- Holds the right end of a cargo tricycle's rear axle and carries the derailleur.
- Datum: axle centre; x rearward, y up. The inner face is 67.5 mm from the wheel's middle.
- Axle: threaded M12 x 1.25, with flats 10 apart. Its torque washer has a 6 mm peg, 16 mm from the centre in line with the flats. The wheel must leave downward.
- Steel stays arrive from the front, slotted to suit this piece, 25 mm deep to where the slot's rounded end begins: one of 19 mm, rising forward at 38 degrees, its end 80 mm from the axle; one of 22.2 mm, falling forward at 3 degrees, its end 50 mm away.
- Derailleur: M10 x 1 eye at (8, -28), with a stop face for its B screw about 60 degrees below rearward from the eye.
- Two 9.5 mm carrier legs lie on the outer face from y = 28 up, at x = 13 and -13, spreading at 12 degrees.
- Load: 1.2 kN upward in a bump, plus motor torque.
- 300 a year.

One flat plate can meet all of these neighbours, so I laser-cut it from 6.35 mm S355 and weld it into the slots of both stays. It reaches 25 mm into each slot, to where the rounded end begins, and stands at least 5 mm proud on either side of the tube, which gives the welds land.

The axle slot is 10.2 mm wide for the 10 mm flats. A slot straight down would reach x = 5.1 and cut into the derailleur's eye, which begins at x = 3. I turn it 25 degrees forward, which leaves 9 mm between them. The bump presses the axle's thread against the flat closed end, so only its crests touch, five of them in the plate's 6.35 mm, and not the slot's whole width. At S355's yield of 355 MPa, 1,200 N needs 3.4 mm². Once bedded in by 0.15 mm, each crest bears on a patch 2.7 mm long and on average 0.27 mm wide, together 3.6 mm². The 0.15 mm is less than the 0.25 mm of play round the washer's peg, so it does no harm. A 6.5 mm hole above takes the washer's peg, which holds the motor's torque and keeps the wheel in under braking.

The eye sits in a lobe of 8.5 mm radius, and a short nose below it forms the B screw's stop. The eye is drilled and tapped after welding, so that it stays true. The top edge runs up to y = 52 to give the carrier legs 24 mm of lap.

The model, in CadQuery:

```python
"""Right dropout. It fills the slots of both stays and carries the derailleur."""

from math import atan2, cos, degrees, radians, sin
import cadquery as cq


def polar(r, angle):
    return cq.Vector(r * cos(radians(angle)), r * sin(radians(angle)))


THICK = 6.35
REAR_BEAD = 253.5
TYRE_H = 47
BB, REAR = cq.Vector(0, 1050, 275), cq.Vector(0, 1510, REAR_BEAD + TYRE_H)
SEAT_ANGLE = 72
SEAT_WAY = cq.Vector(0, cos(radians(SEAT_ANGLE)), sin(radians(SEAT_ANGLE)))
SLOT_L = 25
STAY_LAND = 5
STAY_FOOT, STAY_TOP = BB - REAR, BB + SEAT_WAY * 320 - REAR
CHAIN_STAY = (STAY_FOOT, 22.225, 50)  # way, diameter, start from the axle
SEAT_STAY = (STAY_TOP, 19.05, 80)
AXLE_SLOT, TORQUE_PEG = 25, 16  # the axle leaves so many degrees ahead of straight down; the torque washer's peg, above the axle
HANGER, HANGER_R, B_STOP_R, B_STOP = cq.Vector(8, -28), 8.5, 14.5, -60  # standard derailleur hanger: eye M10 x 1, and the face on which the B screw bears

stays = []
for way, d, start in (SEAT_STAY, CHAIN_STAY):
    angle = degrees(atan2(way.z, way.y))
    for turn in (-90, 90):
        stays.append(polar(start + SLOT_L, angle) + polar(d / 2 + STAY_LAND, angle + turn))
hanger = [
    (-6, -33),
    HANGER + polar(B_STOP_R, B_STOP - 30),
    HANGER + polar(B_STOP_R, B_STOP),
    HANGER,
    HANGER + cq.Vector(HANGER_R - 1, 0),
    (26, -6),
]
peg = polar(TORQUE_PEG, 90 - AXLE_SLOT)

axle_slot = (
    cq.Workplane("XY")
    .box(10.2, 50, 2 * THICK)
    .edges("|Z")
    .fillet(2)
    .translate((0, 6 - 50 / 2, 0))
    .rotate((0, 0, 0), (0, 0, 1), -AXLE_SLOT)
)

result = (
    cq.Workplane("XY", origin=(0, 0, -THICK / 2))
    .polyline([*stays, (-20, -22), *hanger, (26, 52), (-24, 52)])
    .close()
    .extrude(THICK)
    .moveTo(HANGER.x, HANGER.y)
    .circle(HANGER_R)
    .extrude(THICK)
    .moveTo(HANGER.x, HANGER.y)
    .circle(10 / 2)
    .cutBlind(THICK)
    .moveTo(peg.x, peg.y)
    .circle(6.5 / 2)
    .cutBlind(THICK)
    .cut(axle_slot)
)
```
